- The moving half of a dry scroll pump: it circles at 4 mm radius, 1,800 rpm, without turning.
- Datum: crank axis; z = 0 lies 0.15 mm behind the fixed scroll's tips.
- Fixed scroll: channel 12.3 mm wide, floor at z = 31.15. Its centre line is ten half circles of 8 to 80 mm radius in 8 mm steps, centred alternately at x = 8 and 0 from the shaft axis, which the crank axis circles.
- Crank bearings: 62 mm outside, z = −43.15 to −15.15, clamped by a ring with four M4 screws at 35.5 mm radius. The crank's end reaches z = −9.15.
- Bellows flange: face at z = −10, 190 mm outside, 102 mm bore, six M4 threads and a 4 mm dowel at 88 mm radius. Vacuum-tight.
- A PTFE strip, 1.9 × 2 mm, seals the wall's tip.
- Loads: 1,130 N thrust, 1,025 N sideways, 1 bar across a wall. About 70 °C; oxygen. 4,000 a year.

Every kilogram here adds 142 N of rotating force, so the scroll is aluminium 6061-T6. It is forged near to shape, turned on the hub side, and its spiral and seal groove are milled in one set-up.

The wall is 4 mm thick and 31 mm high, leaving 0.15 mm at flanks and tip before anodising; a shim under the fixed scroll's flange sets the tip gap. One bar gives 18 N/mm² at its root and 0.03 mm of bending. The tip groove is 2.2 mm wide and 1.95 mm deep, with pinches of 1.8 mm that hold the strip; its first half turn is 1.8 mm wide throughout.

The plate measures 190 × 10 mm. Its six screw heads sink into recesses 4.5 mm deep, since the fixed scroll passes just above. Behind lies an O-ring groove, 2.25 mm deep for a 3 mm cord.

The 80 mm hub holds the bearings 0.045 mm tight, because their load turns with the crank. The seat is 27.85 mm deep, so the rings stand 0.15 mm proud and the clamp ring bears on them. A cone from 93 to 101.8 mm guides the bellows flange into place.

The part in CadQuery (millimetres):

```python
"""Orbiting scroll. z = 0 is the floor of the spiral"""

from math import cos, degrees, radians, sin
import cadquery as cq

THROW = 4
WRAP = 4
WRAP_H = 31
HALF_TURNS = 10
STEP = THROW + WRAP
SEAL_GROOVE = 2.2
SEAL_DEEP = 1.95
PINCH, PINCH_L = 1.8, 4  # the groove is narrow along the first half turn and at the start of each later one, and keeps the seal from dropping out
GROOVE_START = 70
GROOVE_SHORT = 92
PLATE_D = 190
PLATE_T = 10
HUB_D = 80
HUB_L = 33
LEAD_IN = 1
RIM_R, RIM_ANGLES, RIM_DOWEL = 88, range(30, 360, 60), 240
GROOVE_W = 4
GROOVE_H = 2.25
STRETCH = 1
FRONT_RING = 152
MAIN = (35, 62, 14)
PAIR, NIP = 2 * MAIN[2], 0.15  # the outer rings stand proud of their seats, so that the retainers clamp them
SHOULDER_D = MAIN[1] - 8  # the bore of what bears on an outer ring
PIN_TIGHT = 0.02
PAIR_TIGHT = 0.045
PAIR_SEAT = MAIN[1] - PAIR_TIGHT  # the load turns with the shaft, so the outer rings are tight; the inner ones slip on and are clamped
RETAINER_R = 35.5
RETAINER_ANGLES = range(45, 360, 90)
LIP_BORE = 102
PILOT = [(93, 17), (LIP_BORE - 0.2, 2), (LIP_BORE - 0.2, 0)]  # diameter and height of the cone that draws the front flange over to the scroll


def polar(r, angle):
    return r * cos(radians(angle)), r * sin(radians(angle))


def spiral_point(k, angle, offset=0):
    """A point of half turn k, which runs clockwise and outward, so many degrees from its start."""
    x, y = polar(STEP * (k + 1) + offset, 180 * (k + 1) - angle)
    return x + STEP * (1 - k % 2), y


def spiral_arcs(start=0, short=0):
    return [(k, start * (k == 0), 180 - short * (k == HALF_TURNS - 1)) for k in range(HALF_TURNS)]


def between_pinches():
    ends = [degrees(PINCH_L / 2 / STEP / (k + 1)) for k in range(HALF_TURNS)]
    return [(k, a + ends[k], b - ends[k]) for k, a, b in spiral_arcs(0, GROOVE_SHORT)[1:]]


def spiral(width, z0, z1, arcs=spiral_arcs()):
    """A band with round ends along the scroll's centre line."""
    r = width / 2
    first, last = arcs[0], arcs[-1]
    w = cq.Workplane("XY", origin=(0, 0, z0)).moveTo(*spiral_point(first[0], first[1], r))
    for k, a, b in arcs:
        w = w.threePointArc(spiral_point(k, (a + b) / 2, r), spiral_point(k, b, r))
    w = w.sagittaArc(spiral_point(last[0], last[2], -r), r)
    for k, a, b in reversed(arcs):
        w = w.threePointArc(spiral_point(k, (a + b) / 2, -r), spiral_point(k, a, -r))
    w = w.sagittaArc(spiral_point(first[0], first[1], r), r)
    return w.close().extrude(z1 - z0)


def seal_groove(z):
    return [spiral(PINCH, z, z + SEAL_DEEP, spiral_arcs(GROOVE_START, GROOVE_SHORT))] + [spiral(SEAL_GROOVE, z, z + SEAL_DEEP, [arc]) for arc in between_pinches()]


end = -PLATE_T - HUB_L

# plate, pilot and hub, with the bearing seat
profile = [
    (0, end + PAIR + 7),
    (SHOULDER_D / 2, end + PAIR + 7),
    (SHOULDER_D / 2, end + PAIR - NIP),
    (PAIR_SEAT / 2, end + PAIR - NIP),
    (PAIR_SEAT / 2, end + LEAD_IN),
    (PAIR_SEAT / 2 + LEAD_IN, end),
    (HUB_D / 2, end),
    (HUB_D / 2, -PLATE_T - PILOT[0][1]),
    *((d / 2, -PLATE_T - h) for d, h in PILOT),
    (PLATE_D / 2, -PLATE_T),
    (PLATE_D / 2, 0),
    (0, 0),
]
body = cq.Workplane("XZ").polyline(profile).close().revolve(360, (0, 0, 0), (0, 1, 0))

# ring groove and retainer holes, from below
body = (
    body.copyWorkplane(cq.Workplane("XY", origin=(0, 0, -PLATE_T)))
    .circle((FRONT_RING + STRETCH) / 2 + GROOVE_W)
    .circle((FRONT_RING + STRETCH) / 2)
    .cutBlind(GROOVE_H)
    .copyWorkplane(cq.Workplane("XY", origin=(0, 0, end)))
    .pushPoints([polar(RETAINER_R, a) for a in RETAINER_ANGLES])
    .circle(4 / 2)
    .cutBlind(9)
)

# rim screws and dowel, from above
body = (
    body.copyWorkplane(cq.Workplane("XY"))
    .pushPoints([polar(RIM_R, a) for a in RIM_ANGLES])
    .cboreHole(4.5, 8, 4.5)
    .copyWorkplane(cq.Workplane("XY"))
    .pushPoints([polar(RIM_R, RIM_DOWEL)])
    .hole(4 - PIN_TIGHT)
)

# the wrap and its seal groove
wrap = spiral(WRAP, 0, WRAP_H)
for groove in seal_groove(WRAP_H - SEAL_DEEP):
    wrap = wrap.cut(groove)

result = body.union(wrap)
```
